The rotating cup of a drone's outer-rotor motor joins the magnets, the shaft and the propeller. It must also move cooling air.

Heights are measured down from the face on which the propeller's hub sits:

- Magnet ring, bonded in: 80.94 mm outside, from 9 to 31 mm down.
- Shaft: 12.54 mm, pressed through; a spacer 15.4 mm across bears against the underside at 5 mm.
- Propeller hub: four M3 screws on a 16 mm square.
- Standing parts inside: coils up to 8 mm down, out to a 35 mm radius; bearing hub up to 7 mm down, 20 mm radius.
- Standing parts outside: the motor base, 34 mm down, and an arm clamp 44 mm from the axis.
- Air arrives from below through the coils, and must be drawn up and thrown out.
- Peak torque 5.5 N m, 3,900 rpm at full thrust.
- Dust and spray drift; 1,200 a year.

Magnet bore, shaft bore and hub face must run true together, so the cup is turned from 6061. It is 84 mm outside, which leaves 2 mm to the arm clamp, and 81 mm inside for the magnet ring, with a 1.5 mm wall.

The air needs a fan, and the crown can be one. Ten channels are milled into it from below and leave vanes 4 mm thick. A groove 3.15 mm high, turned into the outside just under the crown, lets the air out all round.

That groove cuts the wall, so the rim hangs from the crown by the vanes alone. Each joins it over at least 2.5 by 4 mm, or 100 mm² for the ten. Peak torque is 5.5 / 0.037 = 149 N there, so about 1.5 MPa of shear. The middle is 5 mm thick, which gives the shaft its press length and the four M3 screws their thread. The finished bell is anodised.

The part in CadQuery (millimetres):

```python
"""Bell."""

import cadquery as cq

MOTOR_D = 84
VANES, VANE_T, VANE_IN, VANE_OUT, VANE_BLEND = 10, 4, 22, 40.2, 2.6
BEARING_W = 6
BEARING_ZS = (11, 29)
BELL_RIM, BELL_TOP, BELL_BORE, MAGNET_TOP = 8.6, 41, 81, 33
SHAFT_SEAT_D = 12.5
HUB_Z = 42
HUB_SCREW = 8


def half_section(profile):
    """(radius, z) points, to revolve about Z."""
    return cq.Workplane("XZ").polyline(profile).close()


PROP_SCREWS = [(x, y) for x in (-HUB_SCREW, HUB_SCREW) for y in (-HUB_SCREW, HUB_SCREW)]
HUB_TOP = BEARING_ZS[1] + BEARING_W
OUTLET_BAND_Z, OUTLET_BAND_W, OUTLET_BAND_R, BELL_FLOOR = 35, 3.15, 38.5, HUB_TOP + 2  # the groove under the crown, where the air leaves
VANE_TOP = 38.5
BELL_OUTSIDE = [(18, HUB_Z), (19, BELL_TOP), (MOTOR_D / 2 - 2, BELL_TOP), (MOTOR_D / 2, BELL_TOP - 2), (MOTOR_D / 2, BELL_RIM)]
BELL_INSIDE = [(BELL_BORE / 2 + 0.5, BELL_RIM), (BELL_BORE / 2, BELL_RIM + 0.5), (BELL_BORE / 2, MAGNET_TOP),
               (36, MAGNET_TOP), (36, OUTLET_BAND_Z), (25, OUTLET_BAND_Z), (25, BELL_FLOOR), (SHAFT_SEAT_D / 2, BELL_FLOOR)]


def fan_channels():
    """The rooms between the bell's vanes, from below."""
    height = VANE_TOP - MAGNET_TOP
    return (
        cq.Workplane("XY", origin=(0, 0, MAGNET_TOP))
        .circle(VANE_OUT)
        .circle(VANE_IN)
        .extrude(height)
        .polarArray((VANE_IN + VANE_OUT) / 2, 0, 360, VANES)
        .rect(VANE_OUT - VANE_IN + 10, VANE_T)
        .cutBlind(height)
        .edges("|Z")
        .fillet(VANE_BLEND)
    )


def make_bell():
    """The rotor's cup, and a centrifugal fan. z points up, and the face for the propeller's hub lies at z = 42."""
    bell = half_section(
        BELL_OUTSIDE + BELL_INSIDE + [(SHAFT_SEAT_D / 2, HUB_Z - 0.3), (SHAFT_SEAT_D / 2 + 0.3, HUB_Z)]
    ).revolve(360, (0, 0), (0, 1))
    low, high = OUTLET_BAND_Z, OUTLET_BAND_Z + OUTLET_BAND_W
    outlet_band = half_section(
        [(OUTLET_BAND_R, low), (MOTOR_D, low), (MOTOR_D, high), (OUTLET_BAND_R, high)]
    ).revolve(360, (0, 0), (0, 1))
    prop_holes = (
        cq.Workplane("XY", origin=(0, 0, HUB_Z))
        .pushPoints(PROP_SCREWS)
        .circle(3 / 2)
        .extrude(BELL_FLOOR - HUB_Z)
    )
    return bell.cut(outlet_band).cut(fan_channels()).cut(prop_holes)


result = make_bell()
```
